Suspension arms and dampers of a tracked rover swing on cross tubes, each spanning 434 mm between a welded stub on the central beam, with a pilot 17.8 mm in diameter and 7.7 mm long, and a flat spacer at the side member; an M12 rod through the middle clamps the row. Bushes and damper eyes are made for a 25 mm shaft. In the worst place two dampers, 40 mm to each side of the middle, press with 1.9 kN each, and hard landings may double this; eight tubes are needed, exposed to snow and melt water.

Outside diameter and span are given, so strength has to come from the steel. In a hard landing each damper presses 3.8 kN at 177 mm from its end, which bends the tube with 670 Nm. A 25 mm tube with a 13 mm bore has a section modulus of 1,420 mm³, so the stress is about 470 MPa. S355 would yield; quenched and tempered 42CrMo4 doesn't.

The 13 mm bore lets the M12 rod through. Each end is bored to 18 mm, 8.5 mm deep, to take the stub's pilot without bottoming. Both ends are alike, so the tube can't be fitted the wrong way round. Small chamfers lead the bushes on.

Tube stock needs only facing and boring, and zinc plating keeps rust from the bushes' track.

CAD program (FreeCAD, mm):

```python
"""Pivot tube."""

import FreeCAD as App
import Part
from FreeCAD import Vector

EDGE = 0.5  # lead-in chamfer
BAY = 470
BAY_GAP = 18
SPAN = BAY - 2 * BAY_GAP
STUB_D = 18
STUB_L = 8
M12_HOLE = 13
PIVOT_D = 25


def turned(*points):
    """The half section of a round piece, from (diameter, z)s."""
    corners = [Vector(d / 2, 0, z) for d, z in points]
    return Part.Face(Part.makePolygon(corners + corners[:1]))


def make_pivot_tube():
    """Either end fits the pilot of a stub."""
    face = SPAN / 2
    end = [
        (M12_HOLE, face - STUB_L - 3),
        (STUB_D, face - STUB_L - 0.5),
        (STUB_D, face - EDGE),
        (STUB_D + 2 * EDGE, face),
        (PIVOT_D - 2 * EDGE, face),
        (PIVOT_D, face - EDGE),
    ]
    section = turned(*end, *[(d, -z) for d, z in end[::-1]])
    return section.revolve(Vector(0, 0, 0), Vector(0, 0, 1), 360)


result = make_pivot_tube()
Part.show(result)
```
